An oil cylinder brakes the tilting of a glass lifter. Its upper end hangs from a shelf on the lift arm, and this part joins the two.

Datum: the axis of the cross bolt, which runs level and square to the arm's side wall.
- The shelf's underside is 25 mm above the axis. It is 38 mm deep and ends 17 mm beyond the part's mid-plane.
- The cylinder's fork straddles the part with a gap of 29.5 mm. The fork's floor is 19 mm below the axis.
- The bolt's shank is 15.9 mm and turns in the part as the cylinder swings through about 4°.
- The arm's wall is 42.6 mm from the mid-plane, on one side.
- Load: the cylinder pushes up toward the shelf with up to 31 kN.
- Outdoors, in rain. 150 a year.

The push goes up into the shelf, so the steel belongs above the bolt. A block of S355 flat bar does it, sawn 40 mm long: 25 mm above the axis and 15 below, where only 7 mm remains under the bore because nothing pulls that way.

It is 28.6 mm wide, leaving just under 0.5 mm on each side in the fork. Bearing pressure is 31 kN / (16 x 28.6 mm) = 68 MPa. At 31.75 mm deep it leaves only about 3 mm of shelf at the front, the back and the outer end. That is too little for a plain fillet: the lifter's thick plates are joined with a 5 mm throat, and such a fillet has a leg of 7 mm. So the upper edges on these three sides have a bevel of 5 mm at 45°, which the weld fills together with the 3 mm beside it. Its throat is then 8 x 5 / √(3² + 5²) = 6.9 mm. Toward the arm a plain fillet has room. The lower edges are rounded to 12 mm, and the nose then stays within 17 mm of the axis.

The weld comes within 10 mm of the bore and would pull it out of round, so the 16 mm hole is drilled and reamed after welding. The arm blocks one side, so the tools come from the other.

The part in CadQuery (millimetres):

```python
"""Top lug. Its bore is drilled and reamed after welding, from the side away from the arm."""

import cadquery as cq

SHELF_Y = 560
TOP_LUG_W, TOP_LUG_D, TOP_LUG_L, TOP_LUG_R = 28.575, 31.75, 40, 12
TOP_LUG_BEVEL = 5  # for the weld, where the shelf has no room for a plain fillet
CYL_TOP_Y = 535
TOP_BOLT_D = 16

lug = (
    cq.Workplane("XY")
    .box(TOP_LUG_W, TOP_LUG_L, TOP_LUG_D)
    .translate((0, SHELF_Y - CYL_TOP_Y - TOP_LUG_L / 2, 0))
)
lug = lug.edges("|X and <Y").fillet(TOP_LUG_R)
lug = lug.faces(">Y").edges("not >X").chamfer(TOP_LUG_BEVEL)  # all but the edge toward the arm
lug = lug.faces("<X").workplane(origin=(0, 0, 0)).hole(TOP_BOLT_D)

result = lug
```
